Pivot between a door closer's forearm and its bracket on the frame. It goes in from above and is fixed for life.
- Bracket: two steel cheeks, each 1.5 mm thick, 14 mm over their outer faces. The upper hole is 5 mm, the lower 4 mm.
- Between them: a 5 mm long liner of 5 mm bore in the middle, with a loose spacer above and below. These must stay free to turn, so the cheeks must not be drawn together.
- Load: 770 N across the pin, at the liner.
- Seen from above and below, indoors.
- 50,000 a year, for 500,000 door cycles.

A riveted pin would normally squeeze the cheeks onto the stack. I avoid that with a shoulder: the shank is 12.5 mm long, from the upper cheek's outer face to the lower cheek's inner face. The riveting force then goes into the shoulder.

The shank is 4.9 mm, an easy fit in the 5 mm liner. With half the load at each cheek, bending is about 385 × 5 / 11.5 mm³ = 167 MPa.

Cold heading in C10C forms the head and extrudes the 4 mm tail in one piece, and leaves the tail soft enough to rivet. The head is 8 mm across and 1.2 mm high, with a chamfer. The tail passes through the lower cheek and is set to a 6 mm head with a rounded edge. Nickel plating protects it.

The part in CadQuery (millimetres):

```python
"""Shoe pin. A shoulder rivet, set under the lower cheek."""

import cadquery as cq

RIVET_HEAD_T = 1.2
PIN_PLAY = 0.1
SHOE_H = 14
SHOE_T = 1.5
SHOE_PIN_D, SHOE_HEAD_D, SHOE_TAIL_D, SHOE_SET_D = 5, 8, 4, 6

head = (
    cq.Workplane("XY")
    .circle(SHOE_HEAD_D / 2)
    .extrude(RIVET_HEAD_T)
    .faces(">Z")
    .edges()
    .chamfer(RIVET_HEAD_T / 2)
)
shoulder = (
    cq.Workplane("XY")
    .circle((SHOE_PIN_D - PIN_PLAY) / 2)
    .extrude(-(SHOE_H - SHOE_T))
)
tail = (
    cq.Workplane("XY", origin=(0, 0, -SHOE_H))
    .circle(SHOE_TAIL_D / 2)
    .extrude(SHOE_T)
)
set_head = (
    cq.Workplane("XY", origin=(0, 0, -SHOE_H))
    .circle(SHOE_SET_D / 2)
    .extrude(-RIVET_HEAD_T)
    .faces("<Z")
    .edges()
    .fillet(1)
)

result = head.union(shoulder).union(tail).union(set_head)
```
